- Covers the top of a toy quadcopter's propeller hub, and stops the propeller's screw from working out. 800,000 a year.
- Datum: the hub's flat top, 9.4 mm across.
- A collar 7.1 mm across rises 3.6 mm from it, cut flat on two opposite sides, 1.9 and 3.2 mm from the axis.
- Between the flats, two barbs stand 0.3 mm proud of the collar, each 2.4 mm wide; their undersides are 1.25 mm up.
- The screw lies crosswise, 1.7 mm up, with its 2.3 mm head on the nearer flat; the head's face is 2.9 mm from the axis.
- Spins at up to 7,000 rpm, through bumps, and must stay on.
- The user pulls it off and pushes it back by hand.

A push-on cap that comes off again wants a plastic that stretches, so PP it is. An inner bead, 7.27 mm across, passes the barbs and then overlaps each by 0.2 mm. The collar's flats leave room for the cap to go oval, so it bends and need not stretch all round. Only the mould stretches it all round, by about 6 %, as it strips the warm bead off a plain core.

The bead stands 3.63 mm from the axis, 0.7 mm from the screw's face. The screw can loosen that far but not leave its hole.

Outside, the cap is 9.3 mm across, just within the hub's edge, and rises 8.4 mm to a smooth dome that gives fingers something to hold. The top is 0.7 mm thick. The shape is fully round, so it adds no imbalance and fits in any position.

The part in OpenSCAD (millimetres):

```openscad
// Hub cap. Its bead snaps over the collar's barbs; its wall keeps the cross screw from working out.

$fn = 96;

SKIN = 0.7;
HUB_D = 9.4;
CAP_H = 8.4;
COLLAR_D = 7.1;
COLLAR_BARB = 0.3;
BEAD = 0.235;
BEAD_H = 1.15;

r = HUB_D / 2 - 0.03;
bore = COLLAR_D / 2 + COLLAR_BARB + 0.02;

function span(v) = abs(v.x) + abs(v.y);

// Point at s (0 to 1) of a cubic from a to b, with end slopes u and v over length h
function cubic(a, b, u, v, h, s) =
    a * (1 + 2 * s) * pow(1 - s, 2) + b * s * s * (3 - 2 * s)
    + h * (u * s * pow(1 - s, 2) - v * s * s * (1 - s));

// Smooth curve through four points, leaving along "from" and arriving along "to";
// the parabola through the first three points sets the end speeds
function spline(p, from, to, steps = 24) =
    let (
        h = [for (i = [0:2]) norm(p[i + 1] - p[i])],
        d = [for (i = [0:2]) (p[i + 1] - p[i]) / h[i]],
        bend = (d[1] - d[0]) / (h[0] + h[1]),
        m0 = from * span(d[0] - bend * h[0]) / span(from),
        m3 = to * span(d[0] + bend * (h[0] + 2 * h[1] + 2 * h[2])) / span(to),
        // equal curvature on both sides of the two middle points
        a = 2 * (h[0] + h[1]),
        b = 2 * (h[1] + h[2]),
        e = 3 * (h[1] * d[0] + h[0] * d[1]) - h[1] * m0,
        f = 3 * (h[2] * d[1] + h[1] * d[2]) - h[1] * m3,
        det = a * b - h[0] * h[2],
        m = [m0, (b * e - h[0] * f) / det, (a * f - h[2] * e) / det, m3]
    )
    concat(
        [for (i = [0:2], k = [0:steps - 1])
            cubic(p[i], p[i + 1], m[i], m[i + 1], h[i], k / steps)],
        [p[3]]
    );

outside = spline(
    [[r, 0], [r - 0.42, CAP_H * 0.54], [r * 0.6, CAP_H * 0.885], [0, CAP_H]],
    [-0.03, 1], [-1, 0]
);
inside = spline(
    [[0, CAP_H - SKIN], [r * 0.5, CAP_H * 0.82], [r - 1.14, CAP_H * 0.52], [bore, BEAD_H + 0.7]],
    [1, 0], [0.06, -1]
);
bead = [
    [bore, BEAD_H + 0.2],
    [bore - BEAD, BEAD_H],
    [bore - BEAD, 0.6],
    [bore + 0.05, 0]
];

rotate_extrude()
    polygon(concat(outside, inside, bead));
```
